Driven wheel body of a 2.1 kg floor robot. A soft tread is moulded round it afterwards: 66 mm outside, 5 mm thick, 19 mm wide.

Requirements, with distances measured outward from the wheel's inner face:
- Axle: steel hexagon, 5 mm across flats and 7.5 mm long, its end at 12 mm, tapped M2.5. The wheel must come off with one screw.
- Torque 0.5 N m at most, both ways. Radial load 41 N when the robot is put down hard on one wheel.
- The gearbox reaches into the wheel from the inner side: a bearing boss about 14 mm across to 3.5 mm, and screw heads and pin caps to 0.7 mm, out to a radius of 23.5 mm.
- A fixed wall stands 2.3 mm beyond the outer face at the axle's height, and 1.6 mm beyond it at the top of the tread.
- Indoor floors, dust and hair.
- Two per robot, 200,000 a year.

The gearbox reaches into the wheel, so the body is a rim with a disc set well outward. I mould it in ABS, which is stiff enough and takes a moulded-on TPU tread. It parts at the inner rim, where the tread hides the gate.

The rim is 56 mm across with a wall of about 2.3 mm. Its hollow is 51 mm across at the disc and widens toward the mouth, so the screw heads and pin caps, which reach out to 23.5 mm radius, stay clear. The disc is 2 mm thick, from 12 to 14 mm. The axle's end lies level with its inner side, so the screw clamps the disc against the axle.

The hub is 10 mm across and starts at 4.7 mm, 1.2 mm clear of the bearing boss. Its hexagon surrounds the axle over 7.3 mm, but widens with its draft from 5.02 mm across flats at the disc to 5.17 mm at the hub's end, so the deepest part bears first. At 0.5 N m, with half of each flat bearing over the deepest 3.6 mm, the mean pressure is about 22 MPa, some half of what ABS bears before it yields. It is higher right at the disc, so reversals at full torque on the first mouldings must show that the fit doesn't work loose. Six ribs, 1.4 mm thick and 6 mm deep, tie hub, disc and rim together for the hard landing.

The model, in FreeCAD:

```python
"""Wheel."""

import math
import FreeCAD as App
import Part
from FreeCAD import Vector

DRAFT = 1
RIB_DRAFT = 0.6
COVE = 0.9
SHAFT_L = 33
HEX_AF = 5
HEX_L = 7.5
SHAFT_THREAD = 2.5
AXLE_Z = 1.5
WHEEL_Z = 22.5
WHEEL_W = 19
WHEEL_RIM = 28


def lean(height, draft=DRAFT):
    return abs(height) * math.tan(math.radians(draft))


def rect(x0, x1, y0, y1, z):
    points = [Vector(x0, y0, z), Vector(x1, y0, z), Vector(x1, y1, z), Vector(x0, y1, z)]
    return Part.makePolygon(points + points[:1])


def pegs(root, tip, d, draft=RIB_DRAFT):
    """Drafted bosses, d across at the tip; cut, they are cored holes."""
    radii = (d / 2 + lean(tip - root, draft), d / 2)
    if tip < root:
        radii = radii[::-1]
    return Part.makeCone(*radii, abs(tip - root), Vector(0, 0, min(root, tip)))


def cove(shape, z, r=COVE):
    """Rounds the corners at this height."""
    return shape.makeFillet(r, [e for e in shape.Edges if abs(e.CenterOfMass.z - z) < 0.01])


def lead_in(mouth, way, d, depth):
    """Bevels the mouth of a bore that runs this way along z."""
    return pegs(mouth, mouth + way * depth, d - 0.02, 45)


def hexagon(across_flats, z):
    r = across_flats / 2 / math.cos(math.radians(30))
    points = [Vector(r * math.cos(math.radians(60 * k)), r * math.sin(math.radians(60 * k)), z) for k in range(6)]
    return Part.makePolygon(points + points[:1])


disc = AXLE_Z + SHAFT_L - WHEEL_Z

wheel = pegs(0, WHEEL_W, 2 * (WHEEL_RIM - lean(WHEEL_W)), DRAFT)
wheel = wheel.cut(pegs(WHEEL_W, disc + 2, 2 * WHEEL_RIM - 5, DRAFT))
wheel = cove(wheel, disc + 2)

hollow = pegs(0, disc, 2 * WHEEL_RIM - 5, DRAFT)
hollow = hollow.cut(pegs(disc, disc - HEX_L + 0.2, 10))
inset = lean(6)
rib = Part.makeLoft([
    rect(4 + inset, WHEEL_RIM - 1.5 - inset, -0.7 + inset, 0.7 - inset, disc - 6),
    rect(4, WHEEL_RIM - 1.5, -0.7, 0.7, disc),
], True, True)
for k in range(6):
    hollow = hollow.cut(rib.rotated(Vector(0, 0, 0), Vector(0, 0, 1), 60 * k))
hollow = cove(hollow.removeSplitter(), disc)
wheel = wheel.cut(hollow)

socket = Part.makeLoft([
    hexagon(HEX_AF + 0.02 + 2 * lean(disc, RIB_DRAFT), 0),
    hexagon(HEX_AF + 0.02, disc),
], True, True)
wheel = wheel.cut(socket)
wheel = wheel.cut(lead_in(disc - HEX_L + 0.2, 1, HEX_AF, 0.8))
wheel = wheel.cut(Part.makeCylinder((SHAFT_THREAD + 0.3) / 2, WHEEL_W - disc, Vector(0, 0, disc)))

result = wheel.removeSplitter()
Part.show(result)
```
